- Lid of the mains terminal box on a vacuum pump's motor. It carries the power switch. 1,000 a year.
- Datum: centre of the box's rim, which is 76 × 76 mm with 4 mm walls.
- The box has M4 threads in two opposite corners, right rear and left front, 32 mm from the centre both ways, 9.5 mm deep. M4 × 20 screws are stocked.
- The motor's terminal board ends 7.5 mm below the rim; wires must pass between it and the switch.
- The switch hangs under the roof, 11 mm deep. Its lever, 10 mm wide, rocks 15° each way from a pivot 3 mm below the roof's inside. Its M3 threads are 18 mm from the lever, front and rear.
- A capacitor stands 43 mm to the left of centre and a bracket 42 mm to the rear.
- The lid must be earthed by an M4 ring terminal if it is metal, and keep fingers off 220 V.
- Damp rooms, 10 to 40 °C.

The lid has to be a stiff, closed cover with a bought switch in its roof. It is gravity die cast in A356, milled and painted; at 1,000 a year a pressure die would be dearer to repay. Walls and roof are 4 mm, and 1.5° of draft frees the casting.

It is 20.5 mm high. The switch then ends 5.5 mm above the rim, which leaves 13 mm for wires over the terminal board.

The switch opening is cored, 13 × 17 mm at the inside and slightly narrower outside, so the lever rocks freely. Two 3.4 mm holes, 36 mm apart, meet the switch's threads.

Solid posts in two opposite corners take the lid screws. Their heads sit in 8 mm counterbores, 13.5 mm above the rim, so an M4 × 20 screw reaches 6.5 mm into the box and its head stays sunk.

A boss under the roof has an M4 hole, 6 mm deep, for the earth ring. The hole stops 3.5 mm short of the outside, so it does not pierce the roof. Paint would insulate the ring, so the boss's face and thread must be masked before the lid is painted.

The part in FreeCAD (millimetres):

```python
"""Box lid."""

import math

import FreeCAD as App
import Part
from FreeCAD import Vector


def corners(width, height):
    return [(i * width / 2, j * height / 2) for i, j in ((1, 1), (-1, 1), (-1, -1), (1, -1))]


CLEAR = {3: 3.4, 4: 4.5, 5: 5.5, 8: 9}
DRAFT = 1.5
BOX_W = 76
BOX_L = 76
LID_H = 20.5
BOX_WALL = 4
LID_SCREWS = corners(BOX_W - 12, BOX_L - 12)[::2]
NOTCH = 12
NOTCH_DEPTH = 2.5
LID_SINK_D = 8
LID_EARTH = (18, 26)
LID_EARTH_Z = 11
LID_EARTH_THREAD = 6
SWITCH_SLOT, SWITCH_PITCH = (12, 16), 36


def holes(places, d, z, depth):
    """Cylinders that go down from z, to be cut away."""
    return [Part.makeCylinder(d / 2, depth, Vector(x, y, z - depth)) for x, y in places]


def edges_at(part, z):
    return [e for e in part.Edges if all(abs(v.Z - z) < 0.01 for v in e.Vertexes)]


def outline(points, radius, z, inset=0):
    """Wire through square corners, given counterclockwise, rounded and then moved inward by inset."""
    pts = [Vector(x, y, z) for x, y in points]
    arcs = []
    for i, p in enumerate(pts):
        u = (p - pts[i - 1]).normalize()
        v = (pts[(i + 1) % len(pts)] - p).normalize()
        turn = 1 if u.cross(v).z > 0 else -1  # -1 at an inside corner
        r = radius - turn * inset
        p = p + (v - u) * (turn * inset)
        arcs.append((p - u * r, p + (v - u) * (r * (1 - math.sqrt(0.5))), p + v * r))
    edges = []
    for i, (start, middle, end) in enumerate(arcs):
        edges.append(Part.Arc(start, middle, end).toShape())
        edges.append(Part.LineSegment(end, arcs[(i + 1) % len(arcs)][0]).toShape())
    return Part.Wire(edges)


def drafted(points, radius, z, height, taper):
    """Solid from z to z + height that narrows away from z."""
    inset = abs(height) * math.tan(math.radians(taper))
    return Part.makeLoft([outline(points, radius, z), outline(points, radius, z + height, inset)], True, True)


def tray(height):
    """The lid's shell as cast, upside down: open toward +z at z = 0, with posts in two corners."""
    body = drafted(corners(BOX_W, BOX_L), 2, 0, -height, DRAFT)
    body = body.makeFillet(0.8, edges_at(body, -height))
    x, y = BOX_W / 2 - BOX_WALL, BOX_L / 2 - BOX_WALL
    post_x, post_y = BOX_W / 2 - NOTCH + 1, BOX_L / 2 - NOTCH + 1
    room = [
        (x, -y), (x, post_y), (post_x, post_y), (post_x, y),
        (-x, y), (-x, -post_y), (-post_x, -post_y), (-post_x, -y),
    ]
    body = body.cut(drafted(room, 3, 0, BOX_WALL - height, DRAFT))
    return body.makeFillet(1, edges_at(body, BOX_WALL - height))


SWITCH_SCREWS = [(0, side * SWITCH_PITCH / 2) for side in (-1, 1)]
LID_SEAT = LID_H - NOTCH_DEPTH - 4.5


def lid_casting():
    turn = App.Rotation(Vector(1, 0, 0), 180) * App.Rotation(Vector(0, 0, 1), 90)
    lid = tray(LID_H).transformed(App.Placement(Vector(), turn).toMatrix())
    boss = Part.makeCone(5, 5.5, LID_H - BOX_WALL - LID_EARTH_Z, Vector(*LID_EARTH, LID_EARTH_Z))
    lid = lid.fuse(boss).removeSplitter()
    for x, y in corners(BOX_W, BOX_L)[::2]:
        notch = [(x + i, y + j) for i, j in corners(2 * NOTCH, 2 * NOTCH)]
        lid = lid.cut(drafted(notch, 5, LID_H, -NOTCH_DEPTH, 3))
    slot = corners(SWITCH_SLOT[0] + 1, SWITCH_SLOT[1] + 1)
    return lid.cut(drafted(slot, 1.5, LID_H - BOX_WALL, BOX_WALL, 3))


lid = lid_casting()
for tools in (
    holes(LID_SCREWS, CLEAR[4], LID_H, LID_H),
    holes(LID_SCREWS, LID_SINK_D, LID_H, LID_H - LID_SEAT),
    holes(SWITCH_SCREWS, CLEAR[3], LID_H, BOX_WALL),
    holes([LID_EARTH], 4, LID_EARTH_Z + LID_EARTH_THREAD, LID_EARTH_THREAD),
):
    for tool in tools:
        lid = lid.cut(tool)

result = lid.removeSplitter()
Part.show(result)
```
